On each half of a dredging auger, a toothed ring stirs up the deposit and must survive stones. It is made as two like parts, 160 a year. It sits on a brass tube of 220 mm outside diameter, in a 20.5 mm wide space between a band and a screw flight, both of 166 mm radius. The tube has eight radial 6.6 mm holes in the middle of that space, four per part, at 16.4, 65.5, 114.5 and 163.6 degrees from the joint. A fixed wall stands 196 mm from the axis. The drive stalls at 450 N m. Oil, sewage and grit are present.

Neither part could pass over band or flight as a full ring, so each is a half that drops on from the side, with 0.6 mm between the two.

At the tips, 450 N m would be 2.4 kN. A steel tooth would pass that into the shaft; nitrile rubber bends away instead, and it stands oil. The sheet is 20 mm thick. Eleven lugs per half, 13 mm high, reach 184 mm radius and leave 12 mm to the wall.

M6 screws sit on steel sleeves, so that tightening doesn't crush the rubber. Their heads lie over 45 mm below the tips, out of a stone's reach. Windows cut across the holes let in washers wider than the 10.5 mm screw holes. Profile and windows are cut from sheet without a mould, and the screw holes are drilled from the rim.

CAD program (CadQuery, mm):

```python
"""Lug ring. One half: it drops onto the core between band and flight, behind what the flight moves. The rubber gives way to a stone; its screws lie deep in it, on sleeves."""

from math import cos, pi
import cadquery as cq

WELD_FIT = 0.3  # each half ends so far short of the joint's middle; nothing is welded here

CORE_R = 110
LUG_RING_R, LUG_ROOT, LUG_RING_T, RING_LUGS = 184, 171, 20, 22
RING_SCREW_ANGLES = [360 * k / RING_LUGS for k in (1, 4, 7, 10)]  # between the lugs of each half ring
RING_SLEEVE, RING_HOLE, RING_WINDOW = (6.4, 10, 20), 10.5, (15, 20)
AXIS = (0, 0, 0), (0, 0, 1)

corner = LUG_ROOT / cos(pi / RING_LUGS)
part = (
    cq.Workplane("XY")
    .polygon(RING_LUGS, 2 * corner)
    .circle(CORE_R)
    .extrude(LUG_RING_T)
    .rotate(*AXIS, 180 / RING_LUGS)
)
part = part.cut(
    cq.Workplane("XY")
    .box(3 * LUG_RING_R, 2 * LUG_RING_R, LUG_RING_T, centered=(True, False, False))
    .translate((0, WELD_FIT - 2 * LUG_RING_R, 0))
)

lug = (
    cq.Workplane("XY")
    .polyline([(LUG_ROOT - 2, -16), (LUG_RING_R, -9), (LUG_RING_R, 9), (LUG_ROOT - 2, 16)])
    .close()
    .extrude(LUG_RING_T)
    .edges("|Z and >X")
    .fillet(2)
)
for k in range(RING_LUGS // 2):
    part = part.union(lug.rotate(*AXIS, (2 * k + 1) * 180 / RING_LUGS))

window = (  # the washers go in from the side
    cq.Workplane("XY")
    .box(*RING_WINDOW, LUG_RING_T, centered=(False, True, False))
    .edges("|Z")
    .fillet(1)
    .translate((CORE_R + RING_SLEEVE[2], 0, 0))
)
hole = cq.Workplane("YZ", origin=(0, 0, LUG_RING_T / 2)).circle(RING_HOLE / 2).extrude(LUG_RING_R)
for angle in RING_SCREW_ANGLES:
    part = part.cut(window.rotate(*AXIS, angle)).cut(hole.rotate(*AXIS, angle))

result = part
```
